The carrying handles of an underwater vehicle are bent from 16 mm stainless tube with 2 mm wall. Each leg ends on a foam float and needs an end piece that takes the bolt from below.

- The leg stands upright in a round recess, 30 mm across and 12 mm deep.
- In the recess's floor, flush with it, ends a 16 mm plastic sleeve with a 9 mm bore.
- An M8 x 80 screw comes up through 4 mm of plate and the 62 mm sleeve.
- The end piece is joined permanently to the tube.
- Pull: 660 N straight up, from a lifting eye 21 mm beside the leg's axis.
- Sea water. 80 pieces a year.

Of the screw's 80 mm, plate and sleeve use 66, so 14 mm are left for thread. I make the foot exactly 14 mm high and tap it M8 right through. The screw then fills it without standing proud inside the tube.

It is turned from 316 bar, to weld to the tube without a change of metal. An 11.8 mm spigot enters the 12 mm bore and centres the leg for welding. The flange is 28 mm across and 3 mm thick. It leaves a 6 mm ledge round the tube for the weld, fits the recess with 1 mm all round, and rests on the sleeve, which takes the screw's squeeze off the foam.

A weld with a 2 mm throat round the tube sees 660 / (π x 16 x 2) = 7 MPa of direct pull. The 21 mm offset adds 13.9 N m on about 400 mm³, or 35 MPa. The piece is complete in one turning job and is then parted off.

The model, in build123d:

```python
"""Handle foot."""

import math
from build123d import *

HANDLE_D = 16
HANDLE_WALL = 2
FOOT_D = 28
FOOT_T = 3


def outline(corners, plane=Plane.XZ):
    """A face through corners (u, v); a third number rounds the corner, or chamfers it if negative."""
    marks = []
    for before, corner, after in zip(corners[-1:] + corners[:-1], corners, corners[1:] + corners[:1]):
        here, size = Vector(*corner[:2]), corner[2] if len(corner) > 2 else 0
        a, b = ((Vector(*p[:2]) - here).normalized() for p in (before, after))
        half = math.radians(a.get_angle(b)) / 2
        leg = size / math.tan(half) if size > 0 else -size
        middle = here + (a + b).normalized() * (size / math.sin(half) - size) if size > 0 else None
        marks.append((here + a * leg, middle, here + b * leg))
    edges = []
    for (start, middle, end), following in zip(marks, marks[1:] + marks[:1]):
        if middle is not None:
            edges.append(Edge.make_three_point_arc(start, middle, end))
        edges += [Edge.make_line(p, q) for p, q in ((start, end), (end, following[0]))[middle is not None:] if (p - q).length > 1e-6]
    face = Face(Wire(edges))
    return plane * (face if face.normal_at().Z > 0 else -face)


r = HANDLE_D / 2 - HANDLE_WALL - 0.1
with BuildPart() as part:
    revolve(outline([(4, 0), (FOOT_D / 2, 0, -0.5), (FOOT_D / 2, FOOT_T, -0.5), (r, FOOT_T), (r, 14, -0.5), (4, 14)]))

result = part.part
```
